Seals the steel lid of a vehicle's battery pack to its flat aluminium base plate. 400 a year.

Datum: the pack's middle; x across, y along.
- Base plate: 790 mm wide, y from −545 to 555.
- The lid's opening is 718 × 1,000 mm, centred at y = 19. A flat rim 4 mm thick runs round it.
- M5 screws pull the rim down: at x = ±381 for y = −495, −300, −100, 100, 320 and 500; at x = ±65, ±190 and ±335 for y = −495 and 533.
- M10 bolts at x = ±385, y = ±250 and ±450, each in a loose steel washer 20 mm wide and 2 mm thick that sets the gap.
- Lifting eyes with 25 mm seats screw into the plate at x = ±381, y = −526 and 542. They must stay clear.
- Damp and splashes outside, 0 to 40 °C. The lid is opened now and then for service.

The washers fix the gap at 2 mm beside the M10 bolts. Closed-cell EPDM sponge 3 mm thick is squeezed by a third, which takes up unevenness in a welded rim without much force from the M5 screws. It can be closed again after service. The M5 screws have no stop of their own, and no washer stands along the ends. Tighten them, with thread locker, only until the gap beside each is 2 mm, which puts the rim's top 6 mm above the plate. At full torque they would crush the sponge and bend the rim.

The seal has to run unbroken inside every hole. Inside the end screws 11 mm of sponge is left, and inside the side screws 19 mm. The washers need metal-to-metal contact with rim and plate, so the sponge is cut away round them in notches that open to the outer edge. That still leaves 15 mm between notch and opening.

The outline stops at y = −504, 9 mm clear of the front lifting eyes' seats. The rear corners are cut off by 40 mm, which keeps the edge nearly 6 mm clear of the seats there.

The gasket is laser-cut in one piece, so no corner has a joint that could leak. At 400 a year this saves a cutting die.

The part in CadQuery (millimetres):

```python
"""Pack gasket."""

import math
import cadquery as cq

SIDES = (1, -1)
FRAME_X = 385
PLATE = (790, 1100, 19)
PACK_BOLT_Y = (-450, -250, 250, 450)
LID_HALF = 362
LID_ENDS = (-482, 520)
LID_FLANGE = 22
GASKET = (3, 2)
LID_SCREWS = [(s * 381, y) for s in SIDES for y in (LID_ENDS[0] - 13, -300, -100, 100, 320, LID_ENDS[1] - 20)] + [(x, y) for x in (-335, -190, -65, 65, 335, 190) for y in (LID_ENDS[0] - 13, LID_ENDS[1] + 13)]
RIM_CORNER = 40
CLEAR = {3: 3.4, 4: 4.5, 5: 5.5, 6: 6.6, 8: 9, 10: 11, 12: 13.5}

PACK_BOLTS = [(s * FRAME_X, y) for s in SIDES for y in PACK_BOLT_Y]


def lid_frame(t):
    middle, long = sum(LID_ENDS) / 2, LID_ENDS[1] - LID_ENDS[0]
    half, front, rear = PLATE[0] / 2, LID_ENDS[0] - LID_FLANGE, LID_ENDS[1] + LID_FLANGE
    side = [(half, front), (half, rear - RIM_CORNER), (half - RIM_CORNER, rear)]
    opening = (
        cq.Workplane("XY")
        .center(0, middle)
        .rect(2 * LID_HALF - 6, long - 2)
        .extrude(t, both=True)
        .edges("|Z")
        .fillet(4)
    )
    return (
        cq.Workplane("XY")
        .polyline(side + [(-x, y) for x, y in side[::-1]])
        .close()
        .extrude(t / 2, both=True)
        .edges("|Z")
        .fillet(4)
        .cut(opening)
        .faces(">Z")
        .workplane(origin=(0, 0, 0))
        .pushPoints(LID_SCREWS)
        .hole(CLEAR[5])
    )


# room for the spacers
spacers = (
    cq.Workplane("XY")
    .pushPoints([(x + math.copysign(10, x), y) for x, y in PACK_BOLTS])
    .rect(41, 21)
    .extrude(GASKET[0], both=True)
    .edges("|Z")
    .fillet(8)
)

gasket = lid_frame(GASKET[0]).cut(spacers)

result = gasket
```
